Where the winding of a small 24 V rotor turns round the ends of its iron core, the enamelled 0.3 mm wire must be kept off the sheet edges and off the 3.175 mm shaft. The core's end face, our datum, is a star 23 mm across with an 8.6 mm hub and five teeth 3.6 mm wide, whose shoes begin at 20.4 mm diameter and leave 2 mm mouths that must stay open for winding; the end turns reach out to 4.5 mm, and the next part on the shaft is the commutator at 5 mm on one end and a metal spacer at 5.75 mm on the other. One design should serve both ends, 100,000 pieces a year, under the pull of the wire, at 6,200 rpm inside magnets with a 23.8 mm bore.

Wire pulled tight over a stamped edge would cut its enamel. I cover each end of the core with a 1 mm star that follows its outline and stands 0.25 mm proud into the slots, so the wire bends over plastic and clears the sheet edges. At the outside the star stays 0.25 mm inside the core's diameter, away from the magnets, and the 2 mm mouths keep their width.

A sleeve, 5.4 mm across and 4 mm long, covers the shaft under the end turns. With the star it reaches 5 mm, just to the commutator and 0.75 mm short of the spacer, so the same piece fits both ends. Its 3.3 mm bore slides on the shaft; the wire then binds the piece to the core.

It is injection moulded in PA6-GF30, which insulates, and whose glass stiffens the thin teeth against the wire's pull. Star and sleeve wall are both about 1 mm thick, so they cool evenly. The sleeve has 1 degree of draft.

CAD program (CadQuery, mm):

```python
"""Core insulator."""

from math import cos, radians, sin
import cadquery as cq

POLES = 5
CORE_D = 23
CORE_HUB_D, TOOTH_W, SHOE_D, SLOT_MOUTH = 8.6, 3.6, 20.4, 2
INSULATOR_T, INSULATOR_PROUD, INSULATOR_BORE, SLEEVE_D, SLEEVE_L = 1, 0.25, 3.3, 5.4, 4
DRAFT = 1


def polar(r, angle):
    return r * cos(radians(angle)), r * sin(radians(angle))


def sector(inner_r, outer_r, angle, thickness, gap=0):
    """Part of an annulus about +x; its sides stand back by half the gap."""
    apex = gap / 2 / sin(radians(angle / 2))
    x, y = polar(4 * outer_r, angle / 2)
    wedge = (
        cq.Workplane("XY")
        .polyline([(apex, 0), (apex + x, -y), (apex + x, y)])
        .close()
        .extrude(thickness)
    )
    return cq.Workplane("XY").circle(outer_r).circle(inner_r).extrude(thickness).intersect(wedge)


def lamination(thickness, proud=0):
    """The core's outline, with five T-shaped teeth; 'proud' widens them into the slots and draws the outside in."""
    slot = sector(
        CORE_HUB_D / 2 + proud, SHOE_D / 2 - proud, 360 / POLES, thickness, TOOTH_W + 2 * proud
    )
    mouth = (
        cq.Workplane("XY")
        .center(SHOE_D / 2, 0)
        .rect(CORE_D - SHOE_D + 1, SLOT_MOUTH)
        .extrude(thickness)
    )
    slot = slot.union(mouth)
    body = cq.Workplane("XY").circle(CORE_D / 2 - proud).extrude(thickness)
    for i in range(POLES):
        body = body.cut(slot.rotate((0, 0, 0), (0, 0, 1), (i + 0.5) * 360 / POLES))
    return body


sleeve = (
    cq.Workplane("XY")
    .workplane(offset=INSULATOR_T)
    .circle(SLEEVE_D / 2)
    .extrude(SLEEVE_L, taper=DRAFT)
)

result = (
    lamination(INSULATOR_T, INSULATOR_PROUD)
    .union(sleeve)
    .faces(">Z")
    .workplane(origin=(0, 0, 0))
    .hole(INSULATOR_BORE)
)
```
